- Sits on the rear face of a hanging outdoor speaker and grips the ball that carries it.
- Datum: centre of the rear face, z outward, y along the cabinet.
- Ball: 30 mm, centre at z = 22, in one piece with a 10 mm stem that leaves outward and must tilt 45 degrees all round. The far end of the stem carries the foot.
- Fixing: four M4 inserts, 8 mm deep with 8 mm heads flush in the face, on a 39 mm square. Screws are M4 x 20 cap heads on 1.2 mm washers.
- Clamp: an M8 x 12 screw along y at z = 20 pushes a cup 12 mm wide and 25.5 mm high, whose back lies at y = 18. Force 1.9 kN.
- A rubber seat, 30.6 mm across, lies on the face under the ball.
- The speaker may pull with 250 N.
- Friction must resist tilting about every axis.
- Rain must drain; 20,000 a year.

The ball has to enter from the base, because the stem passes out of the top. So the hollow opens downward with 2 degrees of draft, which also suits a die-cast A380 part. The lip closes to 27 mm over the 30 mm ball. It bears on about 59 mm2, so 250 N gives 4 MPa.

A single contact opposite the screw would leave tilting about the screw's line unheld. Two ribs, 3 mm wide at the base and 4.5 mm at the ball, stand 60 degrees to each side instead, and the lip is relieved by 0.5 mm between them so that the ball wedges on the ribs.

A lug gives the M8 thread about 8 mm of length. Four lobes are counterbored to 11 mm above the base, which puts 7.8 mm of each screw into its insert. The screw holes are narrowest at the base, to bear on the inserts' heads. Two slots at the base let water out under a ceiling while the cabinet hangs level or tilts sideways. When it leans 40 degrees lengthways, these alone would leave about 11 mm of water in the hollow's low end; on a wall, with the cabinet upright, they lie 17 mm too high to drain the hollow fully. So there are two more slots, 5 mm wide and 2 mm high: one through the wall at y = -21, and one through the foot of the lug into the cup's pocket. The pocket's walls would still dam about 4 mm of water on each side of them when that end is low, so a gutter 2 mm wide and 3 mm high runs along the hollow's wall, under them and the two ribs. Aimed cornerwise at 45 degrees, the hollow keeps about 0.1 ml between two slots, which is a few drops. The clamp's thread is cut after casting, and powder coat finishes the part. The thread and the ball's room are masked from it, as a coat of 0.06 to 0.1 mm would fill the ball's 0.05 mm clearance.

CAD program (FreeCAD, mm):

```python
"""Socket."""

from math import atan2, cos, degrees, radians, tan

import FreeCAD as App
import Part
from FreeCAD import Vector

BALL_D = 30
STEM_D = 10
SOCKET_R, SOCKET_H, BALL_H = 23, 31, 22
AIM = 45
LOBE_PITCH, LOBE_R, LOBE_H, LOBE_SEAT = 39, 6.5, 21.5, 11
POCKET_H, CUP_W, CUP_BACK, CAST_PLAY = 26, 12, 18, 0.5
VEE, RELIEF = 60, 50  # degrees to each side: the ribs that the ball wedges between, and the lip's relief
CLAMP_D = 8
CLAMP_H = 20
CLAMP_FACE = 27.5
SEAT_R = BALL_D / 2 + 0.05
FLARE_R = STEM_D / 2 / cos(radians(AIM)) + 0.05
POCKET_DRAFT = POCKET_H * tan(radians(2))
ORIGIN, X, Y, Z = Vector(0, 0, 0), Vector(1, 0, 0), Vector(0, 1, 0), Vector(0, 0, 1)


def post(at, d, z, height, draft=1):
    """A round boss or core that is d across at z and widens toward z + height."""
    grown = d / 2 + abs(height) * radians(draft)
    return Part.makeCone(d / 2, grown, abs(height), Vector(*at, z), Vector(0, 0, height))


def block(at, length, width, height, inset_x, inset_y):
    """A block on z = 0 whose sides lean in by the insets toward its top"""
    x, y = length / 2, width / 2
    wedge = Part.makeWedge(
        -x, 0, -y, inset_y - y, inset_x - x,
        x, height, y, y - inset_y, x - inset_x,
    )
    return wedge.rotated(ORIGIN, X, 90).translated(Vector(*at, 0))


def rounded_block(at, length, width, radius, height, draft):
    """A block on z = 0 with round corners, which narrows toward its top"""
    inset = height * tan(radians(draft))
    x, y = length / 2 - radius, width / 2 - radius
    across = block(at, length, 2 * y, height, inset, 0)
    parts = [block(at, 2 * x, width, height, 0, inset)]
    corner = Part.makeCone(radius, radius - inset, height, ORIGIN, Z, 90)
    for angle, dx, dy in ((0, x, y), (90, -x, y), (180, -x, -y), (270, x, -y)):
        parts.append(corner.rotated(ORIGIN, Z, angle).translated(Vector(at[0] + dx, at[1] + dy, 0)))
    return across.multiFuse(parts).removeSplitter()


def round_top(shape, radius):
    """Fillets the edges of the topmost face"""
    top = max(shape.Faces, key=lambda face: face.CenterOfMass.z)
    return shape.makeFillet(radius, top.Edges)


LOBES = [(x * LOBE_PITCH / 2, y * LOBE_PITCH / 2) for x in (1, -1) for y in (1, -1)]


def seat_room():
    """The ball's room in the socket's lip, relieved opposite the clamp so that the ball wedges in a vee"""
    seat = Part.makeSphere(SEAT_R, ORIGIN, Z, 0, 90, 360)
    relief = Part.makeSphere(SEAT_R + CAST_PLAY, ORIGIN, Z, 0, 90, 2 * RELIEF)
    relief = relief.rotated(ORIGIN, Z, 270 - RELIEF)
    return seat.fuse(relief).translated(Vector(0, 0, BALL_H))


def weep_slots():
    """They let rain out of the socket's hollow"""
    inset = 2 * tan(radians(10))
    slots = [block((x, 0), 8, 5, 2, inset, inset) for x in (SOCKET_R - 2, 2 - SOCKET_R)]
    for y in (2 - SOCKET_R, CLAMP_FACE - 4):  # at the ends: through the wall, and under the lug
        slots.append(block((0, y), 5, 12, 2, inset, inset))
    return slots


def gutter():
    """It leads water under the ribs and the pocket's walls to the slots"""
    return post((0, 0), 39, 3, -3, 2).cut(post((0, 0), 35, 0, 3, 2))


def rib(length, width, angle):
    """A rib in the hollow, which widens toward the top"""
    outlines = []
    for z, grown in ((0, 0), (POCKET_H, POCKET_DRAFT)):
        x, y = length / 2 + grown, width / 2 + grown
        corners = ((-x, -y), (x, -y), (x, y), (-x, y), (-x, -y))
        outlines.append(Part.makePolygon([Vector(20 + dx, dy, z) for dx, dy in corners]))
    return Part.makeLoft(outlines, True, True).rotated(ORIGIN, Z, angle)


def socket_casting():
    socket = round_top(Part.makeCone(SOCKET_R + 0.2, SOCKET_R - 0.4, SOCKET_H), 3)
    lobe = round_top(Part.makeCone(LOBE_R, LOBE_R - 0.4, LOBE_H), 2)
    # each lobe's seam faces outward, clear of the fillet at its root
    lobes = [lobe.rotated(ORIGIN, Z, degrees(atan2(y, x))).translated(Vector(x, y, 0)) for x, y in LOBES]
    socket = socket.multiFuse(lobes).removeSplitter()
    # the lobes' roots are the only edges that are neither straight nor round
    roots = [edge for edge in socket.Edges if not isinstance(edge.Curve, (Part.Line, Part.Circle))]
    socket = socket.makeFillet(4, roots)

    # takes the clamp's thread
    lug = rounded_block((0, CLAMP_FACE - 5), 2 * CLAMP_D, 10.7, 2.5, CLAMP_H + CLAMP_D - 0.5, 1)
    socket = socket.fuse(round_top(lug, 1.5)).removeSplitter()

    # the hollow, its seat ribs and the cup's pocket
    hollow = post((0, 0), 37, POCKET_H, -POCKET_H, 2)
    for angle in (270 - VEE, 270 + VEE):
        hollow = hollow.cut(rib(12, 3, angle))
    hollow = hollow.cut(rib(20, CUP_W + 8, 90))
    hollow = hollow.fuse(post((0, 0), BALL_D - 0.1, POCKET_H, -POCKET_H, 2))
    pocket_w = CUP_W + CAST_PLAY + 2 * POCKET_DRAFT
    pocket_back = CUP_BACK + 1 + POCKET_DRAFT
    pocket = rounded_block((0, pocket_back / 2), pocket_w, pocket_back, 1.2 + POCKET_DRAFT, POCKET_H, 2)
    socket = socket.cut(hollow.fuse(pocket).removeSplitter())

    socket = socket.cut(seat_room())
    for slot in weep_slots():
        socket = socket.cut(slot)
    socket = socket.cut(gutter())
    flare = Part.makeCone(FLARE_R, FLARE_R + 10, 10, Vector(0, 0, BALL_H))
    socket = socket.cut(flare)  # the stem meets this rim at full tilt
    for at in LOBES:  # counterbored for M4, and narrowest at the base, which bears on the inserts' heads
        socket = socket.cut(post(at, 8, LOBE_SEAT, SOCKET_H, 1.5)).cut(post(at, 4.5, 0, LOBE_SEAT, 1.5))
    return socket


clamp_hole = Part.makeCylinder(CLAMP_D / 2, 15, Vector(0, CUP_BACK, CLAMP_H), Y)  # M8

result = socket_casting().cut(clamp_hole).removeSplitter()
Part.show(result)
```
